- Large gear of the last reduction before a transplanter's rear wheel.
- Meshes with an 18-tooth spur pinion, module 2.5, 20 degrees, 22 mm wide; the shafts are 147.5 mm apart. Ratio about 5.6:1.
- Sits on a 30 mm shaft with two opposite keyseats for 8 x 7 x 32 mm keys. On one side is a bearing whose inner ring is 40 mm in outside diameter, on the other a 38 mm shaft collar. They are 36 mm apart, and the gear fills that space.
- The case leaves a radius of 134 mm round the shaft.
- Torque 500 Nm at 36 rpm, in both directions, with jolts in mud. Full braking on firm ground can bring 1,170 Nm for a moment.
- Runs in grease behind seals.
- Light weight is welcome: it hangs beside the wheel.
- 200 a year.

The centre distance fixes the teeth: 2 x 147.5 / 2.5 - 18 = 100. The tips then reach 127.5 mm, 6.5 mm inside the case.

At 500 Nm the teeth carry 500 / 0.125 = 4 kN. On a 22 mm face that is about 160 MPa at the root, which 16MnCr5, hobbed and case-hardened, bears with room for the 370 MPa of full braking. Tooth life in grease remains to be tested.

The hub is 36 mm long, to fill the space, and 40 mm in diameter, so it touches only the bearing's inner ring. That leaves at most 1.7 mm of metal over the keyways at the hub's ends, so the web has to support them. One key would be pressed with about 460 MPa, near the yield of its steel; two halve that, but full braking still brings them to some 540 MPa, so they must be tested.

Eight 50 mm holes on a 156 mm circle save 2.7 kg. The rim outside them is still 19 mm deep.

The part in CadQuery (millimetres):

```python
"""Final wheel."""

import math
import cadquery as cq

KEY = (8, 7, 4)  # DIN 6885: width, height, depth in the shaft
LEAD_IN = 0.5  # chamfer on turned edges
AXLE = 30
FINAL_ROOM = 18

module = 2.5
teeth = 100
hub = 40
hole = AXLE
web = 11  # half the width of the toothed rim


def polar(r, angle):
    return (r * math.cos(math.radians(angle)), r * math.sin(math.radians(angle)))


def half_tooth(module, teeth, r, backlash):
    """Half the angle of a 20 degree involute tooth at radius r."""
    pitch = module * teeth / 2
    involute = lambda a: math.degrees(math.tan(a) - a)
    pressure = math.radians(20)
    return (
        90 / teeth
        - math.degrees(backlash / 2 / pitch)
        + involute(pressure)
        - involute(math.acos(min(pitch * math.cos(pressure) / r, 1)))
    )


def spur(module, teeth, z0, z1):
    """A solid spur gear from z0 to z1, each flank an arc through its root, middle and tip."""
    pitch = module * teeth / 2
    root, tip = pitch - 1.25 * module, pitch + module
    middle = 0.6 * root + 0.4 * tip
    backlash = 0.06 * module
    h_root, h_middle, h_tip = [half_tooth(module, teeth, r, backlash) for r in (root, middle, tip)]

    profile = cq.Workplane("XY", origin=(0, 0, z0)).moveTo(*polar(root, -h_root))
    for k in range(teeth):
        a = 360 * k / teeth
        profile = (
            profile
            .threePointArc(polar(middle, a - h_middle), polar(tip, a - h_tip))
            .threePointArc(polar(tip, a), polar(tip, a + h_tip))
            .threePointArc(polar(middle, a + h_middle), polar(root, a + h_root))
            .threePointArc(polar(root, a + 180 / teeth), polar(root, a + 360 / teeth - h_root))
        )
    return profile.close().extrude(z1 - z0)


# turned blank, with a lead-in on each outward edge
r_bore, r_hub = hole / 2, hub / 2
r_tip = (module * (teeth + 2) - 0.02) / 2
blank = (
    cq.Workplane("XZ")
    .polyline([
        (r_bore + LEAD_IN, -FINAL_ROOM),
        (r_hub - LEAD_IN, -FINAL_ROOM),
        (r_hub, -FINAL_ROOM + LEAD_IN),
        (r_hub, -web),
        (r_tip - LEAD_IN, -web),
        (r_tip, -web + LEAD_IN),
        (r_tip, web - LEAD_IN),
        (r_tip - LEAD_IN, web),
        (r_hub, web),
        (r_hub, FINAL_ROOM - LEAD_IN),
        (r_hub - LEAD_IN, FINAL_ROOM),
        (r_bore + LEAD_IN, FINAL_ROOM),
        (r_bore, FINAL_ROOM - LEAD_IN),
        (r_bore, -FINAL_ROOM + LEAD_IN),
    ])
    .close()
    .revolve(360, (0, 0, 0), (0, 1, 0))
)

gear = blank.intersect(spur(module, teeth, -FINAL_ROOM - 1, FINAL_ROOM + 1))

# lightening holes
holes = (
    cq.Workplane("XY", origin=(0, 0, -FINAL_ROOM))
    .polarArray(78, 0, 360, 8)
    .circle(50 / 2)
    .extrude(2 * FINAL_ROOM)
)
gear = gear.cut(holes)

# a keyway on each side of the bore, along x
width, height, depth = KEY
reach = hole / 2 - depth + height + 0.3
gear = gear.cut(cq.Workplane("XY").box(2 * reach, width, 2 * FINAL_ROOM + 2))

result = gear
```
